Job: the left side wall of a welded steel torso frame. It stands on the frame's floor and carries one end of the crossbar that holds the figure's neck.

Zero is the floor's top face on the torso's middle line; x runs to the back. The crossbar's end is 38.1 wide and 25.4 high, centred at x 0, z 212. An outer cover is screwed on with M4 at (-60, 25), (60, 25) and (56, 170). Sheet round the torso limits you to x ±91 and z 234, with 72 mm radius at the shoulders.

A motor lies across the torso. Its body is 104 mm across, centred at x -8.4, z 136, and ends 14.7 mm short of this wall. To fit it, one pushes it 46 mm toward the wall, so that its shaft clears the far side, and takes the same way back forward to remove it.

Allow for a 100 N push at the neck's top, z 510, shared by both walls. 400 a year.

The motor needs 46 mm of movement and has 14.7, so it must dip through this wall and then leave forward. A closed hole would trap it. I cut the opening right out through the front edge, which leaves a C: a foot 53 mm high, a rear column 35 mm wide and a top bar 38 mm high for the crossbar.

The opening runs from z 53 to 191, with 3 mm to spare above and behind the motor. The front of the top bar is cut away as well, as far as x -27.

The column is the weak place. Half of the 100 N push, 457 mm above the opening's lower edge, gives 23 N m. On 35 x 4.76 mm that is about 23 N/mm².

Mild steel plate of 4.76 mm welds to floor and crossbar, and is thick enough for M4 threads without nuts. The rear shoulder is rounded by 60 mm, inside the sheet's 72. It is a flat laser-cut part with three tapped holes.

The part in CadQuery (millimetres):

```python
"""Torso wall. The motor goes in from the front, with its cowl in the opening.
Here z counts from the ground: the brief's zero, the top face of the frame's floor, lies at z 914.76."""

import cadquery as cq

G20 = 0.91
PLATE = 4.76
FIG_X = 113
LIFT_DOWN = 24
BOARD_CENTRE = (-400, 1092)
BOARD_R = 370
BOARD_FROM, BOARD_TO = -6, 66  # degrees from plumb under that centre
LAST_LAYER = 10  # dough that stays on the board
ARM_SLOPE = (BOARD_FROM + BOARD_TO) / 2
ARM = cq.Location(
    cq.Vector(BOARD_CENTRE[0], 0, BOARD_CENTRE[1] + LIFT_DOWN), cq.Vector(0, 1, 0), -ARM_SLOPE
) * cq.Location(cq.Vector(0, 0, LAST_LAYER - BOARD_R))
SHOULDER_T = 387
SHOULDER_S = 61
SHOULDER = cq.Vector((ARM * cq.Location(cq.Vector(SHOULDER_T, 0, SHOULDER_S))).toTuple()[0])
MOTOR_OFFSET = 20

TORSO_FLOOR_Z = 910
COVER_Y = 248
FRAME_X, FRAME_Y, FRAME_TOP, FRAME_R = 164, COVER_Y - 2 * G20, 1144, 60
MOTOR_X = SHOULDER.x - FIG_X
MOTOR = 104
BRIDGE = (38.1, 25.4)
SIDE_SCREWS = [(-60, 940), (60, 940), (56, 1085)]


def front():
    """The wall's front face, with x across and y up from the ground."""
    return cq.Workplane("XZ", origin=(0, -FRAME_Y / 2, 0))


def shoulders(width, top, bottom, radius):
    """The torso's outline from the side, as a plate."""
    return (
        front()
        .center(0, (top + bottom) / 2)
        .rect(width, top - bottom)
        .extrude(-PLATE)
        .edges("|Y")
        .edges(">Z")
        .fillet(radius)
    )


opening = (
    front()
    .center(MOTOR_X + MOTOR_OFFSET + MOTOR / 2 + 3 - (MOTOR + 80) / 2, SHOULDER.z - 14)
    .rect(MOTOR + 80, MOTOR + 34)
    .extrude(-PLATE)
    .edges("|Y")
    .fillet(8)
)
corner = (
    front()
    .center(-FRAME_X / 2, FRAME_TOP)
    .rect(FRAME_X - BRIDGE[0] - 16, 100)
    .extrude(-PLATE)
)
screws = front().pushPoints(SIDE_SCREWS).circle(4 / 2).extrude(-PLATE)

result = (
    shoulders(FRAME_X, FRAME_TOP, TORSO_FLOOR_Z + PLATE, FRAME_R)
    .cut(opening)
    .cut(corner)
    .cut(screws)
)
```
